Design the rigid piece that lies on the front of the upper arm in an exoskeleton's cuff. A strap runs from it round the arm and back to a buckle, so the arm hangs in a sling; 170 N at worst pulls the piece away from its support.

Radii are from the arm's axis. The arm is 53 mm, with a 6 mm pad over it. The support is a bow in front, with a bush flange facing you at radius 70. An 8 mm pin comes through radially, and its circlip sits at radius 61.7. The cuff must turn on that pin from −15 to 35 degrees. For stops, the bow has two opposite arc slots 15 mm from the pin, running over that same range from the arm's length, 8.6 mm wide, floor at radius 74.5.

The strap is 38 x 1.5 mm. The buckle's tab lies at radius 65, with two M3 screws 24 mm apart along the arm, 31 degrees round from the pin. Against skin and sweat; 40 a year.

A curved plate with pegs, a boss and a slot suits powder printing at 40 a year, so it is PA12 with the pin's seat reamed afterwards.

The shell starts at radius 59, on the pad, and is 6 mm thick, 48 mm wide and 84 degrees long. That covers the front of the arm and leaves the rest to the strap.

A 16 mm boss rises to radius 69.7, which gives the swivel 0.3 mm of play. The pin is a press fit over 8 mm, but the 170 N is held by its circlip, sunk in a 15.5 mm pocket so that it cannot press through the pad. Two 8 mm pegs, 15 mm either side of the pin along the arm, reach to radius 74 and run in the bow's slots as stops.

On one side a slot 39 mm wide leaves a 7.6 mm bar for the strap to loop round. On the other, two 4 mm holes take M3 inserts for the buckle.

The part in FreeCAD (millimetres):

```python
"""Cuff saddle. It lies on the front of the arm; the strap runs from its slot round the arm to its buckle, and carries the arm as a sling."""

import math
import FreeCAD as App
import Part
from FreeCAD import Vector

HANDS = (1, -1)
LEAD_IN = 0.3
PRESS = 0.02


def polar(radius, angle, centre=(0, 0)):
    return centre[0] + radius * math.cos(math.radians(angle)), centre[1] + radius * math.sin(math.radians(angle))


HINGE_D = 8
FLANGE_T = 1
HINGE_POCKET = (15.5, 3)
TONGUE_T = 13.8
PLATE_Z = (8, 12)
PIVOT_D = HINGE_D
CUFF_R = 59
CUFF_WALL = 6
CUFF_SPAN = (-132, -48)
CUFF_BUCKLE = 210
CUFF_SLOT = (-58.5, -55)
BUCKLE_SCREWS = (29, 12)
SADDLE_W = 48
CUFF_STRAP_W = 38
SWIVEL_HUB = (71, 71 + TONGUE_T)
SADDLE_BOSS_D = 16
SWIVEL_PLAY = 0.3
PEG_R, PEG_D, PEG_TOP = 15, 8, 74  # two stop pegs in arc slots


def post(d, y0, y1, z=0):
    """A cylinder that points forward, along -y."""
    return Part.makeCylinder(d / 2, y1 - y0, Vector(0, -y0, z), Vector(0, -1, 0))


PIVOT_GRIP = 2 * PLATE_Z[1] + 0.1
PIN_D = PIVOT_D - 0.02


def band(radius, thick, wide, span):
    base = Vector(0, 0, -wide / 2)
    sector = Part.makeCylinder(radius + thick, wide, base, Vector(0, 0, 1), span[1] - span[0])
    sector.rotate(Vector(0, 0, 0), Vector(0, 0, 1), span[0])
    return sector.cut(Part.makeCylinder(radius, wide + 2, base - Vector(0, 0, 1)))


def buckle_holes(middle, radius, d, depth):
    angle = middle + BUCKLE_SCREWS[0]
    inward = Vector(*polar(-1, angle), 0)
    return [Part.makeCylinder(d / 2, depth, Vector(*polar(radius, angle), s * BUCKLE_SCREWS[1]), inward) for s in HANDS]


SWIVEL_HEAD = SWIVEL_HUB[1] + FLANGE_T
SADDLE_HUB = (SWIVEL_HEAD - PIVOT_GRIP, SWIVEL_HUB[0] - FLANGE_T - SWIVEL_PLAY)
SEAT_D = PIN_D - 2 * PRESS

bosses = [post(SADDLE_BOSS_D, SADDLE_HUB[0] + 1, SADDLE_HUB[1])]
for s in HANDS:
    peg = post(PEG_D, SADDLE_HUB[0], PEG_TOP, s * PEG_R)
    bosses.append(peg.makeChamfer(0.5, [e for e in peg.Edges if abs(e.CenterOfMass.y + PEG_TOP) < 1e-3]))

saddle = band(CUFF_R, CUFF_WALL, SADDLE_W, CUFF_SPAN)
saddle = saddle.makeFillet(4, [e for e in saddle.Edges if abs(e.Length - CUFF_WALL) < 1e-3])
for boss in bosses:
    saddle = saddle.fuse(boss)
saddle = saddle.removeSplitter()

saddle = saddle.cut(band(CUFF_R - 1, CUFF_WALL + 2, CUFF_STRAP_W + 1, CUFF_SLOT))
for hole in buckle_holes(CUFF_BUCKLE, CUFF_R + CUFF_WALL + 1, 4, CUFF_WALL + 2):  # for M3 inserts
    saddle = saddle.cut(hole)

# the reamed seat of the pin, with its lead-in
mouth = Vector(0, -SADDLE_HUB[1], 0)
saddle = saddle.cut(Part.makeCylinder(SEAT_D / 2, SADDLE_HUB[1] - SADDLE_HUB[0], mouth, Vector(0, 1, 0)))
saddle = saddle.cut(Part.makeCone(SEAT_D / 2 + LEAD_IN, SEAT_D / 2, LEAD_IN, mouth, Vector(0, 1, 0)))
# the circlip lies sunk under the pad
saddle = saddle.cut(Part.makeCylinder(HINGE_POCKET[0] / 2, CUFF_WALL, Vector(0, -SADDLE_HUB[0], 0), Vector(0, 1, 0)))

result = saddle.removeSplitter()
Part.show(result)
```
